Where the lead leaves a steering servo, something soft has to guard it against bending and tugs. The lead is three cores of 1.4 mm, side by side. They pass through a 1.2 mm end wall by a notch 5 mm wide and 3 mm high, open at the bottom until a cover closes it flush. Behind the wall, the cover's lip leaves a gap 6.8 mm wide. Outside, a chassis notch 8 mm wide gives 7 mm of room from the wall. The cores are threaded through before they are soldered, and the part then goes into the notch from below together with the circuit board. It sees vibration, dust and warm air on dry tracks. The yearly need is 100,000.

The part must bend with the lead and grip it, so it is moulded in soft TPE, with a slide for the passage.

A neck of 5 x 3 mm fills the notch. It sits between an outer flange of 7 x 4.6 mm and an inner catch that stands out 0.7 mm at the sides and top. The catch has no lower edge, so the part slides in from below and the closing cover traps it. Flange and catch are both larger than the notch, so they hold the part when the lead is pulled or pushed. But the catch is soft and only 0.8 mm thick, and a hard enough tug can fold it through.

Outside, a nose tapers from 5.7 x 3.9 to 4.9 x 3.2 mm and ends 5.2 mm from the wall, which spreads the bend.

The passage is a flat slot, 1.15 mm high at the inner end, so it squeezes the 1.4 mm cores by 0.25 mm. It opens slightly outwards to release the slide. How hard a tug the grip and the catch hold must be tested.

The model, in FreeCAD:

```python
"""Strain relief."""

import math

import FreeCAD as App
import Part
from FreeCAD import Vector

DRAFT = 0.6
SOFT_EDGE_R = 0.3
CASE_WALL = 1.2
RELIEF_NECK = (5, 3)  # also the notch in the end wall
RELIEF_FLANGE = (7, 4.6, 1.3)
RELIEF_NOSE = ((5.7, 3.9), (4.9, 3.2))
RELIEF_L = 5.2
RELIEF_R = 0.5
RELIEF_SQUEEZE = 0.25  # on the lead's thickness
RELIEF_CATCH = (0.7, 0.8)  # inner flange: overhang, thickness
CORE_D = 1.4  # 22 AWG


def rounded_rectangle(x, width, height, r):
    y, z = width / 2, height / 2
    k = r * (1 - math.sqrt(0.5))
    return Part.Wire([
        Part.LineSegment(Vector(x, y, r - z), Vector(x, y, z - r)).toShape(),
        Part.Arc(Vector(x, y, z - r), Vector(x, y - k, z - k), Vector(x, y - r, z)).toShape(),
        Part.LineSegment(Vector(x, y - r, z), Vector(x, r - y, z)).toShape(),
        Part.Arc(Vector(x, r - y, z), Vector(x, k - y, z - k), Vector(x, -y, z - r)).toShape(),
        Part.LineSegment(Vector(x, -y, z - r), Vector(x, -y, r - z)).toShape(),
        Part.Arc(Vector(x, -y, r - z), Vector(x, k - y, k - z), Vector(x, r - y, -z)).toShape(),
        Part.LineSegment(Vector(x, r - y, -z), Vector(x, y - r, -z)).toShape(),
        Part.Arc(Vector(x, y - r, -z), Vector(x, y - k, k - z), Vector(x, y, r - z)).toShape(),
    ])


def slot(x, separation, r):
    y = separation / 2
    return Part.Wire([
        Part.LineSegment(Vector(x, -y, -r), Vector(x, y, -r)).toShape(),
        Part.Arc(Vector(x, y, -r), Vector(x, y + r, 0), Vector(x, y, r)).toShape(),
        Part.LineSegment(Vector(x, y, r), Vector(x, -y, r)).toShape(),
        Part.Arc(Vector(x, -y, r), Vector(x, -y - r, 0), Vector(x, -y, -r)).toShape(),
    ])


wide, high, thick = RELIEF_FLANGE
over, catch = RELIEF_CATCH

flange = Part.Face(rounded_rectangle(0, wide, high, RELIEF_R)).extrude(Vector(-thick, 0, 0))
outer_edges = [e for e in flange.Edges if e.CenterOfMass.x < -thick + 0.001]
flange = flange.makeFillet(SOFT_EDGE_R, outer_edges)

nose = Part.makeLoft(
    [rounded_rectangle(x, *size, RELIEF_R) for x, size in zip((-thick, -RELIEF_L), RELIEF_NOSE)],
    True,
)

neck_w, neck_h = RELIEF_NECK
neck = Part.makeBox(CASE_WALL, neck_w, neck_h, Vector(0, -neck_w / 2, -neck_h / 2))
inner_flange = Part.makeBox(
    catch, neck_w + 2 * over, neck_h + over,
    Vector(CASE_WALL, -neck_w / 2 - over, -neck_h / 2),
)
relief = flange.multiFuse([nose, neck, inner_flange]).removeSplitter()

# grips the three cores
length = CASE_WALL + catch + RELIEF_L
grip_r = (CORE_D - RELIEF_SQUEEZE) / 2
cores = Part.makeLoft(
    [
        slot(CASE_WALL + catch, 2 * CORE_D, grip_r),
        slot(-RELIEF_L, 2 * CORE_D, grip_r + length * math.tan(math.radians(DRAFT))),
    ],
    True,
    True,
)

result = relief.cut(cores)
Part.show(result)
```
